Twelve cables rise through the hollow base gear of a robot arm, and something has to keep them off the gear's input shaft, which spins round them at up to 3,000 rpm. That is this part's job.

Take the top of the shoulder's floor as the datum. It lies 12 mm above the shoulder's underside, into which the gear is let by 3 mm, so the floor is 9 mm thick here. It has a 33 mm hole on the joint's axis, with three M3 threads on a 46 mm circle round it. Below, the spinning shaft and its pulley have a 36 mm bore; the pulley ends 91.5 mm under the datum. The part stands still in the shoulder, which turns ±170°, so the cables twist and rub inside it.

The squares of the cables' diameters add up to 247 mm²; keep the fill, that sum over the bore squared, under 40%. There is grease nearby, and no load beyond the cables' own. Quantity: 300 a year.

Cables will rub on this part for years, so I choose acetal: it is slippery, takes grease and turns cleanly from rod.

The tube is 32.9 mm outside, which drops into the 33 mm hole and leaves 1.55 mm all round to the spinning bore. A 28 mm bore leaves a wall of 2.45 mm and is filled to 247 / 28² = 32%. The tube reaches 105 mm below the datum, 13.5 mm past the end of the pulley, so a cable that bends away at the bottom can't touch the moving edge. Both mouths are chamfered by 0.5 mm.

At the top a flange, 58 mm across and 3 thick, rests on the floor and takes the three M3 screws in plain clearance holes. It goes in from above.

CAD program (CadQuery, mm):

```python
"""J1 cable tube. z = 0 is the top of the shoulder's floor, and z points down: the flange lies at negative z."""

import cadquery as cq

LEAD = 0.5  # lead-in chamfer of bores and spigots
J1_TUBE_D = 33
J1_TUBE_PCD = 46
FLANGE_D = 58
FLANGE = 3
BORE_D = 28
TOP = 105
SCREW_HOLE_D = 3.4

flange_r, tube_r, bore_r = FLANGE_D / 2, (J1_TUBE_D - 0.1) / 2, BORE_D / 2

# Radius and z along the outside and back down the bore, with a chamfer on each outer corner.
profile = [
    (flange_r - LEAD, -FLANGE),
    (flange_r, -FLANGE + LEAD),
    (flange_r, -LEAD),
    (flange_r - LEAD, 0),
    (tube_r, 0),
    (tube_r, TOP - LEAD),
    (tube_r - LEAD, TOP),
    (bore_r + LEAD, TOP),
    (bore_r, TOP - LEAD),
    (bore_r, -FLANGE + LEAD),
    (bore_r + LEAD, -FLANGE),
]
tube = cq.Workplane("XZ").polyline(profile).close().revolve(360, (0, 0), (0, 1))

# Clearance holes
holes = (
    cq.Workplane("XY", origin=(0, 0, -FLANGE - 0.1))
    .polarArray(J1_TUBE_PCD / 2, 0, 360, 3)
    .circle(SCREW_HOLE_D / 2)
    .extrude(FLANGE + 0.2)
)

result = tube.cut(holes)
```
